The lower half of a breaker's closing knee pushes the contact crossbar shut with up to 320 N, and 50,000 are needed a year. From its 4 mm drive pin, which it must hold against sliding, the knee's 4.2 mm journal is 16.06 mm along x, between two upper links 2.2 mm apart. With the contacts closed, the link has to come to rest on a round hub of 4.5 mm radius centred at (12.8, -9.1), while a 4 mm spring pin at (8.9, 3.5) must stay clear.

The hub and the spring pin lie on opposite sides, so the two edges differ. The hub's side is straight, 4.6 mm from the line of the holes, and lands squarely on the hub. The other side has a waist cut to 0.7 mm from that line, which leaves 0.8 mm to the spring pin. Left at full width, it would hit the pin before the knee was straight enough.

The link is stamped from 2 mm DC01, with 0.1 mm to each upper link. At the waist 5.3 x 2 mm remains: 320 N gives 30 MPa, and its 1.95 mm offset adds about 67 MPa in bending. That is well within mild steel.

The drive pin's hole is 3.94 mm, so the pin presses in and stays. The knee's hole is 4.3 mm, to turn freely.

The model, in build123d:

```python
"""Lower link."""

from math import atan2, degrees
from build123d import *

THICK = 2
SHAFT = Vector(74, 30)
HANGER = Vector(77.3, 76.8)
WIPE = 4
SHORT = 6.5
CRANK = Vector(12.8, 13.5)
UPPER_L = 20
LOWER_EYE = 4.6
LINK_PIN = (4.2, 3)


def turned(point, angle, about=Vector()):
    return about + (Vector(point) - about).rotate(Axis.Z, angle)


def heading(way):
    return degrees(atan2(way.Y, way.X))


DRIVE_ON = SHAFT + turned(CRANK, -WIPE)
UPPER_ON = heading(DRIVE_ON - HANGER) - SHORT
KNEE_ON = HANGER + turned((UPPER_L, 0), UPPER_ON)
LOWER_L = (KNEE_ON - DRIVE_ON).length


def outline(*corners):
    """A polygon of (x, y) or, for a rounded corner, (x, y, radius)."""
    with BuildSketch() as s:
        Polygon(*[c[:2] for c in corners], align=None)
        for x, y, r in (c for c in corners if len(c) == 3):
            fillet(s.vertices().sort_by_distance((x, y, 0))[0], r)
    return s.sketch


def disc(d, *places):
    with BuildSketch() as s:
        with Locations(*places or [(0, 0)]):
            Circle(d / 2)
    return s.sketch


def pad(sketch, start, end, taper=0, plane=Plane.XY, mode=Mode.ADD):
    """Extrudes a sketch between two levels; a positive taper narrows it on the way."""
    way, level = plane.z_dir * (end - start), plane.offset(start)
    prisms = extrude(level * sketch, way.length, dir=way.normalized(), mode=Mode.PRIVATE).solids()
    if taper:
        prisms = [s.draft(s.faces().filter_by(plane, reverse=True), Plane(level.origin, z_dir=way), taper) for s in prisms]
    add(prisms, mode=mode)


def cut(sketch, start=-99, end=99, taper=0, plane=Plane.XY):
    pad(sketch, start, end, taper, plane, Mode.SUBTRACT)


r, end = LOWER_EYE, LOWER_L + LOWER_EYE
with BuildPart() as p:
    pad(outline((-r, -r, 4.5), (end, -r, 4.5), (end, r, 4.5), (LOWER_L - 3.2, r, 3), (LOWER_L - 5.6, 0.7, 2), (5.6, 0.7, 2), (3.2, r, 3), (-r, r, 4.5)),
        -THICK / 2, THICK / 2)
    cut(disc(3.94) + disc(LINK_PIN[0] + 0.1, (LOWER_L, 0)))

result = p.part
```
